This lid closes the lift-out dust bin of a robot cleaner and carries its folding handle; lifting a full bin off its magnets takes about 12 N. From the middle of the bin's rim (x across, y forward, z up), the bin measures 136 × 96.3 mm with 10 mm corners, and a 2 mm foam seal on the rim should be squeezed to 1.4; at y −5.9 each side has a barb 12 mm wide whose flat underside lies at z −18.6 and whose tip reaches x ±69.9. The handle's arms, 9 mm wide and 4 thick, end at x ±50 and turn 180° on 2 mm pins at y −3.9, z 6.2, its grip reaching 42 mm; the robot leaves x ±71, y −51.4 to 50.5 and z up to 13, and beside the barbs x ±82 down to z −29. An owner opens it with two fingers; 50,000 a year.

The cover must squeeze foam, hold the bin's weight and still open by hand, so I mould it with two long spring clips in polycarbonate, which bends repeatedly without cracking.

The roof is 2 mm thick, 1.4 mm above the rim. A 1.5 mm skirt fits round the bin with 0.35 mm of play. Each clip hangs from the skirt, 22 mm wide and 1.5 thick, and a window in it catches under the barb by 1.4 mm. The lower end flares out by 5 mm for a fingertip. Opening takes about 7 N there: the clip is 26 mm long and must move 1.4 mm at the barb. A shorter clip would be stiffer and more strained.

Two lugs, 3 mm thick, hold each handle pin on both sides of the arm. Four small posts support the folded handle in either position. A pocket 72 × 30 mm and 6 mm deep gives fingertips room inside the handle's loop. In the mould, a slide at each side forms the clip's outside, its window and the pin holes.

The part in CadQuery (millimetres):

```python
"""Bin cover. The origin lies on the ground under the robot's middle; the middle of the bin's rim is at x 0, y -18.15, z 63.6."""

import math
import cadquery as cq

THIN = 2
DRAFT = 1
SLIGHT = 0.6
GEAR_PIN = 2
NICHE_X = 82
BIN_X = 68
BIN_Y = (-66.3, 30)
BIN_Z = (17.5, 65)
BIN_ROUND = 10
BIN_WALL = 2.2
CLIP_Y, CLIP_W, CLIP_T, CLIP_Z, CLIP_KNEE_Z, CLIP_FLARE, SKIRT, COVER_PLAY = -24, 22, 1.5, 36.5, 42, 5, 2.4, 0.35  # a finger opens each clip with 7 N at its flared end
BARB_W = 12
BARB_H = 5.5
BARB_Z = 45
HANDLE_X = 50
HANDLE_W = 9
HANDLE_T = 4
HANDLE_L = 42
HANDLE_Y = -22
HANDLE_Z = 69.8
POCKET_X, POCKET_Y, POCKET_DEPTH = 36, (-22, 8), 6


def tan(angle):
    return math.tan(math.radians(angle))


def rect(x0, x1, y0, y1, r=0):
    sketch = cq.Sketch().push([((x0 + x1) / 2, (y0 + y1) / 2)]).rect(x1 - x0, y1 - y0).reset()
    if r:
        sketch = sketch.vertices().fillet(r).reset()
    return sketch


def prism(sketch, root, tip, taper=DRAFT):
    """The sketch at height root, narrowing toward tip, which may lie above or below."""
    return cq.Workplane("XY", origin=(0, 0, root)).placeSketch(sketch).extrude(tip - root, taper=taper)


def bin_outline(grow):
    return rect(-BIN_X - grow, BIN_X + grow, BIN_Y[0] - grow, BIN_Y[1] + grow, BIN_ROUND + grow)


def clip_x(z):
    """The inner face of the cover's clip at a height."""
    return BIN_X + COVER_PLAY + (BIN_Z[1] - SKIRT - z) * tan(SLIGHT)


def clip_window():
    z0, z1 = BARB_Z - 0.05, BARB_Z + BARB_H
    return (
        cq.Workplane("YZ", origin=(BIN_X - 0.5, CLIP_Y, (z0 + z1) / 2))
        .rect(BARB_W + 1.6, z1 - z0)
        .extrude(4.5)
        .edges("|X")
        .fillet(0.8)
    )


def clip_side(depth):
    """A line down the clip, so deep behind its inner face: x and z at its root, its knee and its flared end."""
    root = BIN_Z[1] - SKIRT
    return [(clip_x(root) + depth, root), (clip_x(CLIP_KNEE_Z) + depth, CLIP_KNEE_Z + 0.4 * depth), (clip_x(CLIP_KNEE_Z) + CLIP_FLARE + 0.75 * depth, CLIP_Z + 0.65 * depth)]


rim, top = BIN_Z[1], BIN_Z[1] + THIN


def pocket(wall):
    return prism(
        rect(-POCKET_X - wall, POCKET_X + wall, POCKET_Y[0] - wall, POCKET_Y[1] + wall, 2 + wall),
        top + (0.5 if wall == 0 else -0.5),
        top - POCKET_DEPTH - wall,
        3,
    )


cover = (
    prism(bin_outline(COVER_PLAY + CLIP_T), rim - SKIRT, top)
    .faces(">Z")
    .edges()
    .fillet(1.2)
    .cut(prism(bin_outline(COVER_PLAY), rim - SKIRT, rim))
    .union(pocket(BIN_WALL))
    .cut(pocket(0))
    .union(prism(rect(-0.9, 0.9, POCKET_Y[0] - 0.5, POCKET_Y[1] + 0.5), top - POCKET_DEPTH - 0.5, top - 0.5))
)

side = (
    cq.Workplane("XZ", origin=(0, CLIP_Y, 0))
    .polyline(clip_side(0) + clip_side(CLIP_T)[::-1])
    .close()
    .extrude(CLIP_W, both=True)
    .intersect(prism(rect(0, NICHE_X, CLIP_Y - CLIP_W / 2, CLIP_Y + CLIP_W / 2), rim, CLIP_Z - 1, DRAFT))
    .cut(clip_window())
)

lug = (
    cq.Sketch()
    .polygon([
        (HANDLE_Y - 4, top - 1),
        (HANDLE_Y + 4, top - 1),
        (HANDLE_Y + 2.6, HANDLE_Z + 2.7),
        (HANDLE_Y - 2.6, HANDLE_Z + 2.7),
        (HANDLE_Y - 4, top - 1),
    ])
    .vertices(">Y")
    .fillet(2.2)
    .reset()
    .push([(HANDLE_Y, HANDLE_Z)])
    .circle(GEAR_PIN / 2 + 0.1, mode="s")
    .reset()
)
for x in (HANDLE_X + 0.3, HANDLE_X - HANDLE_W - 3.3):  # lugs for the handle
    side = side.union(cq.Workplane("YZ", origin=(x, 0, 0)).placeSketch(lug).extrude(3))

cover = cover.union(side).union(side.mirror("YZ"))

rests = (
    cq.Workplane("XY", origin=(0, HANDLE_Y, top - 0.5))
    .rarray(2 * (HANDLE_X - 10), 2 * (HANDLE_L - HANDLE_W / 2), 2, 2)
    .circle(3 / 2)
    .extrude(HANDLE_Z - HANDLE_T / 2 - (top - 0.5))
)
cover = cover.union(rests)  # the handle lies on these

result = cover
```
